This part closes the bottom of an air vise's cylinder. The vise then stands on it, on a flat aluminium plate. Positions are from the cylinder's axis.

- The vise body above has a 150 x 148 mm underside with 10 mm corner radii. Its cylinder mouth is 123 mm across, and an air notch reaches out to a radius of 66.8 mm.
- Four M10 bolts pass down into the plate at (±62.5, ±62).
- Two 6 mm dowels pass from plate to body at (69, 33) and (-69, -33).
- The piston lands on the middle with a 50 mm foot and up to 10.7 kN.
- It must hold air at up to 0.90 MPa, also on the test bench without the plate.
- Nothing may stand out below. Up to 12 mm of height is free.
- 150 a year.

The cover has to seal outside the air notch and stay flat under the vise. I mill it from C45 plate in two set-ups and phosphate it. It follows the body's outline and is 10 mm thick.

A groove 2.8 wide and 1.5 deep takes a 136 x 2 O-ring. Its inner edge lies at a radius of 67.6 mm, just outside the notch.

On the bench, air pushes on everything inside the ring: 15,400 mm² x 0.90 MPa = 13.9 kN. Eight M6 screws share that at 1.7 kN each. They stand outside the ring, so none needs a seal. Bending is worst with the piston pressed on the middle: about 3 x 10,700 / (2π x 10²) x 2.47 = 126 MPa, low for C45. In service the plate backs the cover.

The screw heads sink 6.5 mm into counterbores and end 0.5 mm inside the lower face. The dowels should locate the body and not the cover, so they pass it in 7 mm holes. The 6.6 mm screw holes let the cover sit 0.3 mm off the body. Dowel holes of 6.2 mm would leave only 0.1 mm around a dowel, and the cover could then keep the vise from going down over its dowels. At 7 mm there is 0.5 mm around a dowel, and still 2.5 mm of wall to the cover's edge.

The part in CadQuery (millimetres):

```python
"""Vise cover."""

import cadquery as cq

CLEAR = {2.5: 2.9, 3: 3.4, 4: 4.5, 5: 5.5, 6: 6.6, 8: 9, 10: 11}
COUNTERBORE = {3: 6, 4: 8, 5: 9.5, 6: 11, 8: 14, 10: 17}
LEAD = 0.5  # lead-in chamfers and broken edges
PLATE_DEPTH = 148
PLATE_R = 10
VISE_W = 150
VISE_L = PLATE_DEPTH
COVER_T = 10
BOLT_X = 62.5
BOLT_Y = 62
COVER_SEAL, COVER_GROOVE_W, COVER_GROOVE_DEPTH = (136, 2), 2.8, 1.5
COVER_SCREWS = [(i * a, j * b) for a, b in ((64, 46), (46, 64)) for i in (-1, 1) for j in (-1, 1)]
COVER_SCREW_SEAT = 6.5
VISE_DOWELS, DOWEL_CLEAR = [(69, 33), (-69, -33)], 7  # they pass the cover with more room than its screws have, into a hole and a slot of the body
VISE_BOLTS = [(i * BOLT_X, j * BOLT_Y) for i in (-1, 1) for j in (-1, 1)]

cover = (
    cq.Workplane("XY")
    .rect(VISE_W, VISE_L)
    .extrude(COVER_T)
    .edges("|Z")
    .fillet(PLATE_R)
    .faces(">Z")
    .edges()
    .chamfer(LEAD)
    .faces(">Z")
    .workplane(origin=(0, 0, 0))
    .circle(COVER_SEAL[0] / 2 + COVER_GROOVE_W - 0.4)
    .circle(COVER_SEAL[0] / 2 - 0.4)
    .cutBlind(-COVER_GROOVE_DEPTH)
    .pushPoints(VISE_BOLTS)
    .hole(CLEAR[10])
    .pushPoints(VISE_DOWELS)
    .hole(DOWEL_CLEAR)
    .faces("<Z")
    .workplane(origin=(0, 0, 0))
    .pushPoints(COVER_SCREWS)
    .cboreHole(CLEAR[6], COUNTERBORE[6], COVER_SCREW_SEAT)
)

result = cover
```
